Job: hold the first wrist joint of a robot arm on the end of its forearm tube. Front face z = 0 on the joint axis; the tube comes in along x at z = 47.

The tube is 80 outside, bored to 74.5 for 25 mm, and ends at x = 46. It is bonded, with four radial M3 screws 12 mm from its end, at 45° to z. In the mouth sits a Ø74 x 2.5 seal ring, then a Ø70 reducer whose flange seats at z = 30 with a Ø52.03 pilot and eight M3 on Ø64, the first 22.5° from the tube. The Ø52 stator lies from z = 35.5 to 47.5. A Ø68 rear flange with a Ø49.97 pilot seats at z = 53, on four M3 on Ø62 at 45° to the tube. The cover is Ø78 with a Ø73.9 lip 3 deep, on a rim tilted 21° through z = 76, high toward the tube.

Expect 60 N m of bending at the tube and 54 N m at the joint in a stop. Wires go from cover to tube. IP54, 1,000 a year.

Barrel and tube plug are one casting, which saves a joint where the arm is bent. It is A356, gravity die cast: the way to the tube is 68 mm wide inside and narrows to 64 in the plug, so a sand core forms it.

The plug is Ø74.4 and 24 mm long, with 0.05 mm for the bond all round. At 60 N m the bond carries 60,000 / (π x 37.2² x 24) = 0.6 MPa. The screws only set the angle while it cures.

Inside, a 6 mm web at z = 30 takes the reducer's bolts. A Ø60 sleeve behind it holds the stator against a shoulder at z = 47.5, and the space between sleeve and 3.5 mm outer wall leads the wires to the plug. The port's top is at z = 85.5 and the tilted rim passes over it at 91.

CAD program (FreeCAD, mm):

```python
"""Wrist 1 housing."""

import math
import FreeCAD as App
import Part
from FreeCAD import Vector

BOND_PLAY = 0.06
LEAD, STOCK, CAST_ROOT = 0.4, 1.5, 1.6              # lead-in chamfer; stock on castings, and their inside corners
PITCH = 0.5

d, port_d, port_z, blend = 78, 77, 47, 6
rim_z, top_z = 76, 107
tuck, screw, slide_d = 2.5, 3, 74
# inside of the casting
wall, port_wall, web, sleeve_d, sleeve_z, lug_w = 3.5, 4.5, (30, 36), 60, 53, 8
# hat-type strain wave reducer, size 14: 8 M3 on 64 into the housing, 8 M3 on 44 at the output
gear_d, bolts, bolt_r = 70, 8, 32
# motor, shaft and bearings
stator_d, coil_d, iron = 52, 49, (35.5, 47.5)
rear_d, rear_t, rear_r, rear_screw = 68, 4, 31, 10

RIM_SLOPE = 21
RIM_LAND, SEAT_DEPTH, SEAT_ROOT = 2, 6.5, 2.5       # the housing's seat for the cap's lip
LEDGE_T = 5
LUG_ANGLE = 45
FORE_PORT = 46

mouth_d, room_d, pilot_d = gear_d + 0.4, d - 2 * wall, coil_d + 1
cap_seat_d = d - 2 * RIM_LAND
bolt_start = LUG_ANGLE + 180 / bolts
web_thread, lug_thread = web[1] - web[0] + 2, rear_screw - rear_t + 1.5

FORE_D = 80
TUBE_WALL = 3
PLUG_LENGTH, PLUG_WALL, TUBE_SCREW, TUBE_SCREWS, TUBE_SCREW_AT = 24, 5, (3, 8), 4, 12
FORE_SEAT, FORE_PLAY = 74.5, 0.1                    # the tube's bored end, into which this housing is bonded
FORE_PLUG_BORE = FORE_D - 2 * TUBE_WALL - 2 * PLUG_WALL
WRIST_PLUG_D = FORE_SEAT - FORE_PLAY

O, X, Y, Z = Vector(0, 0, 0), Vector(1, 0, 0), Vector(0, 1, 0), Vector(0, 0, 1)


def polar(r, angle, z=0.0):
    return Vector(r * math.cos(math.radians(angle)), r * math.sin(math.radians(angle)), z)


def around(count, start=0.0):
    return [start + k * 360 / count for k in range(count)]


def frame(origin, z_dir, x_dir):
    return App.Placement(origin, App.Rotation(x_dir, z_dir.cross(x_dir), z_dir, "ZXY"))


def above_slope(offset=0.0):
    """The space above the rim's plane, which rises toward the side port."""
    place = App.Placement(Vector(0, 0, rim_z), App.Rotation(Y, -RIM_SLOPE))
    space = Part.makeBox(4 * d, 4 * d, 2 * d, Vector(-2 * d, -2 * d, offset))
    return space.transformed(place.toMatrix())


def turned(points):
    """Revolves a closed outline of corner points (r, z)."""
    corners = [Vector(r, 0, z) for r, z in points]
    return Part.Face(Part.makePolygon(corners + corners[:1])).revolve(O, Z, 360)


def tapped(size, depth, at, direction):
    thread = Part.makeCylinder(size / 2, depth, at, direction)
    drill = Part.makeCylinder((size - PITCH) / 2, depth + 2 * PITCH, at, direction)
    return thread.fuse(drill)


def tee():
    """Barrel and side port, blended, and longer than any housing."""
    barrel = Part.makeCylinder(d / 2, port_z + d).rotated(O, Z, 180)
    side = Part.makeCylinder(port_d / 2, 1.2 * d)
    side = side.transformed(frame(Vector(0, 0, port_z), X, Y).toMatrix())
    skin = barrel.fuse(side)
    return skin.makeFillet(blend, [e for e in skin.Edges if type(e.Curve) is Part.BSplineCurve])


def housing_room(neck_x, neck_d):
    """The hollow of a housing: reducer room, stator sleeve, pocket with four lugs, and the way to the port."""
    sleeve_top = sleeve_z + STOCK

    # pocket, its seam above a lug
    room = Part.makeCylinder(room_d / 2, top_z + 20 - web[1], Vector(0, 0, web[1])).rotated(O, Z, 90 + LUG_ANGLE)
    room = room.makeFillet(2, [e for e in room.Edges if e.BoundBox.ZMax < web[1] + 0.1])

    # way to the port, outside the reducer room's wall
    way = Part.makeCylinder(port_d / 2 - port_wall, neck_x)
    way = way.fuse(Part.makeCylinder(neck_d / 2, 1.3 * d - neck_x, Vector(0, 0, neck_x)))
    way = way.transformed(frame(Vector(0, 0, port_z), X, Y).toMatrix())
    way = way.cut(Part.makeCylinder(mouth_d / 2 + wall - 0.7, web[1]).rotated(O, Z, 180))
    room = room.fuse(way).removeSplitter()

    # stator sleeve with a rounded root, its seam in a lug
    r, root = sleeve_d / 2, 2.4
    middle = root * (1 - math.sqrt(0.5))
    outline = Part.makePolygon([
        Vector(r, 0, web[1] + root), Vector(r, 0, sleeve_top), Vector(0, 0, sleeve_top),
        Vector(0, 0, web[1]), Vector(r + root, 0, web[1])])
    arc = Part.Arc(Vector(r + root, 0, web[1]), Vector(r + middle, 0, web[1] + middle), Vector(r, 0, web[1] + root))
    sleeve = Part.Face(Part.Wire(outline.Edges + [arc.toShape()])).revolve(O, Z, 360)
    room = room.cut(sleeve.rotated(O, Z, LUG_ANGLE))

    # lugs
    lug_l, lug_z = 2 * (room_d / 2 - rear_r) + 5, web[1] - 1
    lug = Part.makeBox(lug_l, lug_w, sleeve_top - lug_z, Vector(rear_r - lug_l / 2, -lug_w / 2, lug_z))
    lug = lug.makeFillet(2, [e for e in lug.Edges if e.BoundBox.ZLength > 1])
    room = room.cut([lug.rotated(O, Z, a) for a in around(4, LUG_ANGLE)]).removeSplitter()

    # upright corners between lugs and sleeve
    roots = [e for e in room.Edges
             if type(e.Curve) is Part.Line and e.BoundBox.ZLength > 10
             and abs(math.hypot(e.CenterOfMass.x, e.CenterOfMass.y) - sleeve_d / 2) < 0.01]
    room = room.makeFillet(CAST_ROOT, roots)

    stator_r = (stator_d + BOND_PLAY) / 2
    bore = turned([
        (0, -20), (mouth_d / 2, -20), (mouth_d / 2, web[0]),
        (stator_r + LEAD, web[0]), (stator_r, web[0] + LEAD), (stator_r, iron[1]),
        (pilot_d / 2, iron[1]), (pilot_d / 2, top_z + 20), (0, top_z + 20)])
    return room.fuse(bore)


def cap_seat():
    """The bore under the rim that takes the cap's lip."""
    seat = Part.makeCylinder(cap_seat_d / 2, top_z).rotated(O, Z, 180)
    seat = seat.common(above_slope(-SEAT_DEPTH))
    return seat.makeFillet(SEAT_ROOT, [e for e in seat.Edges if type(e.Curve) is Part.Ellipse])


def cut_fore_plug(piece, place, plug_d):
    """Machines a plug for the forearm tube, from z = 0 of place."""
    r, lead = plug_d / 2, 0.5
    waste = turned([
        (r, 0), (FORE_D, 0), (FORE_D, PLUG_LENGTH + 99), (0, PLUG_LENGTH + 99),
        (0, PLUG_LENGTH), (r - lead, PLUG_LENGTH), (r, PLUG_LENGTH - lead)])
    piece = piece.cut(waste.transformed(place.toMatrix()))
    holes = [Part.makeCylinder(TUBE_SCREW[0] / 2, TUBE_WALL + PLUG_WALL + 1,
                               polar(FORE_D / 2, a, TUBE_SCREW_AT), polar(-1, a))
             for a in around(TUBE_SCREWS, 45)]
    return piece.cut([h.transformed(place.toMatrix()) for h in holes])


piece = tee().cut(above_slope())
piece = piece.cut(housing_room(FORE_PORT - 2 * LEDGE_T + 4, FORE_PLUG_BORE))

# seats for the cap, the slide ring and the rear flange
piece = piece.cut(cap_seat())
piece = piece.cut(turned([(0, 0), (slide_d / 2 + LEAD, 0), (slide_d / 2, LEAD), (slide_d / 2, tuck), (0, tuck)]))
piece = piece.cut(Part.makeCylinder(rear_d / 2 + 0.5, STOCK + 1, Vector(0, 0, sleeve_z)))

piece = piece.cut([tapped(screw, web_thread, polar(bolt_r, a, web[0]), Z) for a in around(bolts, bolt_start)])
piece = piece.cut([tapped(screw, lug_thread, polar(rear_r, a, sleeve_z), Vector(0, 0, -1)) for a in around(4, LUG_ANGLE)])

piece = cut_fore_plug(piece, frame(Vector(FORE_PORT, 0, port_z), X, Z), WRIST_PLUG_D)

result = piece
Part.show(result)
```
